- Needed: 160 a year, for the outer wing panels of a drone.
- Job: keep a 1 mm plastic wing skin from buckling between the ribs. One lies under the upper skin and one over the lower skin, facing each other.
- Datum: x along the span from the panel's root.
- Ribs, 3 mm thick, at x = 478, 830, 882 and 1,182; they can be notched.
- Line: 29% of the chord behind the leading edge. The wing tapers evenly, so this line is straight; it leans 5° to the x axis.
- Between the skins' inner faces there are 23.6 mm at the outer end, and more further in.
- Air load at 3.5 g: about 1 kPa on the skin.
- Strong sun heats the skin from outside.

A skin this thin fails by buckling, so the stiffener needs depth more than area. I use a plywood strip, 3 mm thick and 8 mm deep, standing on edge. Its second moment is 3 x 8³ / 12 = 128 mm⁴; laid flat, the same strip would have 18.

Two such strips face each other. At the thin outer end they leave 23.6 - 16 = 7.6 mm between them, less the glue, so both can have the same depth.

The strip is 710 mm long. Leaning 5°, it covers 710 x cos 5° = 707 mm of the span, from x = 476 to 1,183. So it passes through three ribs and ends in the fourth, 0.2 mm short of that rib's outer face, and is held at both ends. As its line is straight, it needs no bending or taper. One rectangle, laser-cut, serves above and below, left and right.

The part in OpenSCAD (millimetres):

```openscad
// Outer stringer.
//
// x runs along the strip from its inner end, which lies 476 from the panel's root; y runs from the skin into the wing.

$fn = 96;

ply = 3;
length = 710;
depth = 8;

// A flat piece, half its thickness to each side of z = 0.
module plate(thickness) {
    translate([0, 0, -thickness / 2])
        linear_extrude(height = thickness)
            children();
}

plate(ply)
    square([length, depth]);
```
